- Datum: a plane 0.1 mm above a pipette's top counter wheel, on the volume screw's axis. The part closes the counter and carries the volume lock.
- Two chassis posts, 3.3 mm across with 1.4 mm pilot holes, end at z = -1.5, at (8, ±6).
- A 1.5 mm pinion pin at (8.4, 0) ends at z = 1.3 and needs support.
- The M8 screw passes through. Its O-ring, 8.6 mm outside with 1.5 mm cord, travels from z = 2.2 to 12.7 and must drag.
- A lock ring of 12.9 mm bore rests at z = 1.5 and slides up 2 mm without turning, against at least 48 N mm (estimate). It has two slots, 3.2 wide and 3.5 high. A 12.6 mm ridge in its bore passes z = 7.6 at mid-travel, where a detent is wanted.
- The thumbwheel runs on a face at z = 14.7.
- Handle ceiling: z = 1.9. When drawn out, it must clear an ejector part at x over 11, y within ±3.
- Round the plate, the handle's bay and the counter window in it leave an 8.3 mm radius at x below 0, and x up to 11.8 and y within ±8.6 on the other side, where the bay's corners are rounded to 2.4 mm.
- Autoclaved at 121 °C; 5,000 a year.

Three parts rub on this cover: the lock ring, the thumbwheel and the screw's O-ring. It is moulded in PVDF, which slides well unlubricated and withstands 121 °C.

A 1.5 mm plate closes the counter and holds the pinion pin's upper end. Its screw heads lie in wells, because the handle's ceiling is only 0.4 mm above. A notch lets the ejector part pass.

The post is 12.7 mm across at its foot. Two keys 3.5 mm high stop the lock ring turning, and 1.5 mm of them stays engaged when the ring is up. At 48 N mm each key takes 48 / (2 × 7.1) = 3.4 N. A groove at z = 7.6 holds a 11 × 1 mm O-ring, which the ring's ridge must squeeze past: that is the detent. Two slides in the mould form the groove.

The bore is drafted from 8.5 mm at the plate to 8.2 mm at the top. The screw's O-ring is therefore squeezed 0.18 mm a side at its upper setting but only 0.07 mm at its lower one, where the drag is weaker.

The part in build123d (millimetres):

```python
"""Counter cover."""

from math import radians, tan
from build123d import *

DRAFT = 0.6
PLAY = 0.2  # running fits of mouldings
SCREW_CLEAR = 1.9
SCREW_WELL = 3.3
SPINDLE_D = 8
MODULE = 0.6
WHEEL_TEETH = 20
PINION_TEETH = 8
PINION_X = MODULE * (WHEEL_TEETH + PINION_TEETH) / 2
PIN_D = 1.5
POSTS = [(8, -6), (8, 6)]
COVER_T, COVER_H, KEY_H, SLEEVE_D, SLEEVE_H, LOCK_SEAL_AT = 1.5, 14.7, 3.5, 12.7, 9, 7.6
LOCK_GROOVE = 11
LOCK_RIDGE = 12.6
BAY_R = 9.25
BAY_X = 12.4
CARTRIDGE_R = 8.25
PUSHER_X0 = 11
PUSHER_W = 6


def turned(*points):
    """A round solid from its half section, as (diameter, height)."""
    with BuildPart() as solid:
        with BuildSketch(Plane.XZ):
            Polygon(*[(d / 2, z) for d, z in points], align=None)
        revolve(axis=Axis.Z)
    return solid.part


def peg(d, z0, z1, taper=0):
    """A round of diameter d at z0, which narrows toward z1 by its taper."""
    return turned((0, z0), (d, z0), (d - 2 * abs(z1 - z0) * tan(radians(taper)), z1), (0, z1))


def plate(x0, x1, y0, y1, left=0, right=0):
    """A rectangle with a radius at its left corners and another at its right ones."""
    with BuildSketch() as sketch:
        Polygon((x0, y0), (x1, y0), (x1, y1), (x0, y1), align=None)
        for end, radius in ((0, left), (-1, right)):
            if radius:
                fillet(sketch.vertices().group_by(Axis.X)[end], radius)
    return sketch.sketch


def block(x0, x1, y0, y1, z0, z1):
    return Solid.make_box(x1 - x0, y1 - y0, z1 - z0, Plane((x0, y0, z0)))


land, low, high = LOCK_RIDGE - PLAY, LOCK_SEAL_AT - 0.65, LOCK_SEAL_AT + 0.65
with BuildPart() as cover:
    with BuildSketch():
        Circle(CARTRIDGE_R)
        add(plate(0, BAY_X - 0.7, 0.7 - BAY_R, BAY_R - 0.7, right=3))
        add(plate(PUSHER_X0 - PLAY, BAY_X, -PUSHER_W / 2 - PLAY, PUSHER_W / 2 + PLAY), mode=Mode.SUBTRACT)
    extrude(amount=COVER_T)
    add(turned((0, COVER_T), (SLEEVE_D, COVER_T), (land, low), (LOCK_GROOVE, low), (LOCK_GROOVE, high), (land, high), (land, SLEEVE_H),
               (10.1, SLEEVE_H), (9.96, COVER_H), (0, COVER_H)))
    add(block(-7.8, 7.8, -1.5, 1.5, COVER_T, COVER_T + KEY_H))  # keys for the lock ring
    add(peg(SPINDLE_D + 0.5, 0, COVER_H, DRAFT), mode=Mode.SUBTRACT)
    with Locations(*POSTS):
        add(peg(4.8, 0, -COVER_T, DRAFT))
        add(peg(SCREW_WELL, 0, COVER_T), mode=Mode.SUBTRACT)
        add(peg(SCREW_CLEAR, -COVER_T, 0), mode=Mode.SUBTRACT)
    with Locations((PINION_X, 0)):
        add(peg(PIN_D + 0.1, 0, COVER_H), mode=Mode.SUBTRACT)

result = cover.part
```
